A splined drive sub, 260 mm outside, sits on the 204 mm nose of a drilling spindle. The splines carry the torque; two cross pins stop the sub from being pulled off. Each lies in a 40 mm hole whose axis passes 90 mm beside the spindle's axis, half in the nose and half in the sub. Pull-back reaches 250 kN over both pins. An M12 set screw comes in from the side at mid-length to keep the pin in place. Neither pin nor screw may stand out of the turning sub, among mud and cuttings. Sixteen a year.

The pin lies half in each part, so it is sheared along its length. With 125 kN a pin that gives about 125,000 / (39.7 x 136) = 23 MPa, low for 42CrMo4. The 0.3 mm of play lets it slide in by hand.

Its length is fixed by the round sub. At the pin's outer edge the sub is only 139 across, so 136 keeps both ends inside.

A waist in the middle, 34 in diameter and 16 wide, catches the set screw's end. The screw then blocks the pin in both directions without having to clamp it. The waist leaves two equal lands of 60. It is a plain turned part, the same from either end, with a 1 mm lead-in at each.

CAD program (CadQuery, mm):

```python
"""Sub pin. A set screw holds it by the waist."""

import cadquery as cq

PIN_HOLE = 40
PIN_PLAY = 0.3
SUB_PIN_L = 136
SUB_WAIST = (34, 16)

lead = 1  # lead-in on each open edge

waist_d, waist_l = SUB_WAIST
land_d, land_l = PIN_HOLE - PIN_PLAY, (SUB_PIN_L - waist_l) / 2

land = cq.Workplane("XY").circle(land_d / 2).extrude(land_l).edges("%CIRCLE").chamfer(lead)
waist = cq.Workplane("XY").workplane(offset=land_l).circle(waist_d / 2).extrude(waist_l)

result = land.union(waist).union(land.translate((0, 0, land_l + waist_l)))
```
